On each side of a drone, a brace ties the front arm to the rear arm near the motors, so that a branch cannot spread them.

Requirements, in mm from the brace's middle:
- It meets the flat underside of a lug on each arm, where an M2.5 screw comes down at y = +46 and -46, its tip 4 below that face.
- The arms' own undersides lie 2 below the lugs, and the brace should not hang lower.
- The motor axes are at y = ±62. A motor carrier at the same level comes within 5.9 of each screw's axis.
- The propellers, 42 in radius, blow down past the brace, so it should block little air.
- Pull: up to 35 N along its length, from a 20 N push on an arm's end. The arm roots can take a push the other way by themselves.
- 300 a year, used in dry weather.

A tie between two screws can be a flat strip. It is routed from 2 mm phenolic laminate, which just fills the level under the lugs.

The pull is small for the section. At a nut hole there is (8.8 - 4.2) × 2 = 9.2 mm² left, so 35 N gives 3.8 MPa. Width is therefore kept only where the nuts need it. The ends are 8.8 mm wide and nearly half round, and stop 4.4 mm beyond the holes' centres, clear of the motor carriers. Between them the strip is 5 mm wide, to block less of the propellers' air.

The price is a low buckling load: π² × 7,000 × 3.3 / 92² = 27 N. Beyond that the brace bows, and the arm roots take the push.

The 4.2 mm holes hold M2.5 press nuts from below, so each end is undone by one screw from above. The strip is symmetrical and fits either side.

The model, in build123d:

```python
"""Brace."""

import math
from build123d import *

PRESS_NUT_HOLE = 4.2  # M2.5 press nut
PLATE = 2
MOTOR_Y = 62
BRACE_SETBACK = 16
BRACE_Y = MOTOR_Y - BRACE_SETBACK
BRACE = [(2.5, 36, 20), (4.4, 43, 8), (4.4, BRACE_Y + 4.4, 4.3)]


def both_sides(half):
    """A whole outline from its half at positive x."""
    return [*half, *[(-x, y, r) for x, y, r in half[::-1]]]


def flipped(corners):
    """The same corners on the other side of the x axis, in running order."""
    return [(x, -y, r) for x, y, r in corners[::-1]]


def outline(corners):
    """A face bounded by straights and arcs, from corners (x, y, radius)."""
    turn = sum(a[0] * b[1] - b[0] * a[1] for a, b in zip(corners, corners[1:] + corners[:1]))
    corners = corners if turn > 0 else corners[::-1]
    with BuildSketch() as sketch:
        with BuildLine():
            arcs = []
            for before, (x, y, r), after in zip(corners[-1:] + corners, corners, corners[1:] + corners[:1]):
                corner = Vector(x, y)
                back, on = (Vector(*before[:2]) - corner).normalized(), (Vector(*after[:2]) - corner).normalized()
                reach = r / math.tan(math.acos(back.dot(on)) / 2)
                arcs.append(TangentArc(corner + back * reach, corner + on * reach, tangent=-back))
            for arc, following in zip(arcs, arcs[1:] + arcs[:1]):
                Line(arc @ 1, following @ 0)
        make_face()
    return sketch.sketch


blank = outline(both_sides(flipped(BRACE) + BRACE))
with BuildPart() as brace:
    with BuildSketch():
        add(blank)
        with Locations((0, BRACE_Y), (0, -BRACE_Y)):
            Circle(PRESS_NUT_HOLE / 2, mode=Mode.SUBTRACT)
    extrude(amount=PLATE)

result = brace.part
```
